- Closes the right side of a print head's rear half. Datum: the rear guide rod's axis on the head's side face; x outward, y to the rear, z up.
- The 8 mm rod passes through. Its ball bush, 15 mm across, stands 4.5 mm out of the face.
- A 40 x 40 x 10 mm fan, leaning 38°, stands out 2 mm, centred on y = −4.4, z = 28.
- Belt: 6 mm wide, centred on y = −16.5. The upper run passes at z = 6 to 9. The lower run, at z = −6.4, is fitted from below.
- The lower run's clamp lies flush with the face, at y = −22 to −13, z = −14 to −2.5. The belt draws it outward with up to 40 N.
- Two M3 screws come through the head at (y, z) = (19, −6) and (−21.5, 22), and end at x = 6.2.
- At the end of travel the gantry stands at x = 8.
- Quantity: 1,500 a year.

Every millimetre here comes off the head's travel, so the cheek is only 6.4 mm thick. That is enough to sink the bush end 4.55 mm deep in a 15.2 mm bore and leave 1.85 mm over it. The rod passes through a 10 mm hole. A shallow pocket takes the fan's edge.

The belt clamp bears on the inner face. The slot for the lower run is 7 mm wide and open below, so the belt can come up into it. It is narrower than the clamp, which therefore cannot follow the belt out. The belt's own pull keeps the clamp seated, and the head has no play when it reverses.

Both screws end in lock nuts, pressed into hexagonal pockets from outside, so nothing stands proud toward the gantry. The cheek is printed in PETG, flat on its outer face.

The part in CadQuery (millimetres):

```python
"""Right cheek. The brief's datum lies at (18, 41, 0) here; the axes point the same way."""

import math
import cadquery as cq

ROD_PASS = 10  # where a rod runs free through a print
LEAD_IN = 0.5
BRIDGE_STEP = 0.2  # one printed layer
COLUMN_Y = 41
TRAVEL = 200
OVERTRAVEL = 1.6  # of head and bed, from each end of the travel to the frame
M3_PASS = 3.3
NUT_FLATS, NUT_THICK, LOCK_NUT_THICK = 5.5, 2.4, 4
TRAP_FLATS, TRAP_GRIP, TRAP_PLAY = 5.8, NUT_FLATS - 0.08, 0.3  # a slot narrows to a seat that pinches its nut
MOTOR_WALL = 4
BUSH_D = 15
LONG_BUSH = 45
BUSH_SLIP = BUSH_D + 0.2
BELT_PITCH = 2
PULLEY_TEETH = 20
PULLEY_R = PULLEY_TEETH * BELT_PITCH / (2 * math.pi)
PULLEY_HUB = 7
PULLEY_FACE = 7
PULLEY_FLANGE = 1
PULLEY_LIFT = MOTOR_WALL + 1
BELT_LIFT = PULLEY_LIFT + PULLEY_HUB + PULLEY_FLANGE + PULLEY_FACE / 2
FAN_THICK = 10
END_INNER = 126
X_MOTOR_Y = 8
X_BELT_Y = X_MOTOR_Y + BELT_LIFT
SHELL_X = 18
CHEEK_X = END_INNER - TRAVEL / 2 - OVERTRAVEL
HEAD_BOTTOM = -14
CHEEK_FRONT = 14
HEAD_BACK, BACK_LEAN = (71, -5), 38
PART_FAN = 40
PART_FAN_UP, PART_FAN_IN = 47.2, 11.8  # along the sloped back, and under it
CHEEK_TOP = 55  # up the sloped back
CHEEK_BOLT = (19.5, 22)
CLAMP_OPEN = 3.5


def section(x):
    """A workplane across the cheek at x; its points are y, z."""
    return cq.Workplane("YZ", origin=(x, 0, 0))


def prism(outline, start, end):
    """An outline (points are y, z) extruded along x."""
    return section(start).polyline(outline).close().extrude(end - start)


def on_back(up, under):
    """The y and z of a place that lies up the head's sloped back, and under it."""
    s, c = math.sin(math.radians(BACK_LEAN)), math.cos(math.radians(BACK_LEAN))
    return HEAD_BACK[0] - up * s - under * c, HEAD_BACK[1] + up * c - under * s


HEAD_HEEL = [(64, HEAD_BOTTOM), (on_back(3, 0)[0], -8), on_back(3, 0)]
CHEEK_BOLTS = [(60, -6), CHEEK_BOLT]
NUT_X = 3.6 - CHEEK_X + 40.8
NUT_REACH = 7

cheek = prism(
    [(CHEEK_FRONT, -6), (22, HEAD_BOTTOM), *HEAD_HEEL, on_back(CHEEK_TOP, 0), (CHEEK_FRONT, on_back(CHEEK_TOP, 0)[1])],
    SHELL_X, CHEEK_X,
)

half = PART_FAN / 2 + 0.15
fan_pocket = prism(
    [on_back(PART_FAN_UP + a, PART_FAN_IN + b) for a, b in ((-half, 0.1), (half, 0.1), (half, -FAN_THICK - 0.1), (-half, -FAN_THICK - 0.1))],
    -half, half,
)
# window beside the fan
window = prism(
    [on_back(PART_FAN_UP + a, b) for a, b in ((-24, 3), (CHEEK_TOP - 58, 3), (CHEEK_TOP - 58, 8), (-24, 8))],
    -CHEEK_X, CHEEK_X,
)
cheek = cheek.cut(fan_pocket).cut(window)

# A bore with a lead-in at its mouth.
bush_r, bush_depth = BUSH_SLIP / 2, LONG_BUSH / 2 - SHELL_X + 0.05
socket = (
    cq.Workplane("XY", origin=(SHELL_X, COLUMN_Y, 0))
    .polyline([(0, 0), (0, bush_r + LEAD_IN), (LEAD_IN, bush_r), (bush_depth, bush_r), (bush_depth, 0)])
    .close()
    .revolve(360, (0, 0, 0), (1, 0, 0))
)
rod = section(-CHEEK_X).center(COLUMN_Y, 0).circle(ROD_PASS / 2).extrude(2 * CHEEK_X)
cheek = cheek.cut(socket).cut(rod)

# The belt's upper run is threaded through; its lower run comes up from below, in the clamps.
for open_y, z0, z1 in ((4, PULLEY_R - 2, PULLEY_R + 3.4), (CLAMP_OPEN, HEAD_BOTTOM, 2 - PULLEY_R)):
    belt_way = section(-CHEEK_X).center(X_BELT_Y, (z0 + z1) / 2).rect(2 * open_y, z1 - z0).extrude(2 * CHEEK_X)
    cheek = cheek.cut(belt_way)

# The hole and nut trap of each screw
screws = section(0).pushPoints(CHEEK_BOLTS).circle(M3_PASS / 2).extrude(CHEEK_X + 1)
grips = (
    section(NUT_X).pushPoints(CHEEK_BOLTS)
    .polygon(6, TRAP_GRIP / math.cos(math.pi / 6))
    .extrude(LOCK_NUT_THICK + TRAP_PLAY)
)
mouths = (
    section(NUT_X + NUT_THICK).pushPoints(CHEEK_BOLTS)
    .polygon(6, TRAP_FLATS / math.cos(math.pi / 6))
    .extrude(NUT_REACH - NUT_THICK)
)
# Two steps, a slot and then a square, by which the printer bridges a recess that a screw's hole leaves.
slots = section(NUT_X).pushPoints(CHEEK_BOLTS).rect(M3_PASS, TRAP_GRIP).extrude(-BRIDGE_STEP)
squares = section(NUT_X).pushPoints(CHEEK_BOLTS).rect(M3_PASS, M3_PASS).extrude(-2 * BRIDGE_STEP)

result = cheek.cut(screws).cut(grips).cut(mouths).cut(slots).cut(squares)
```
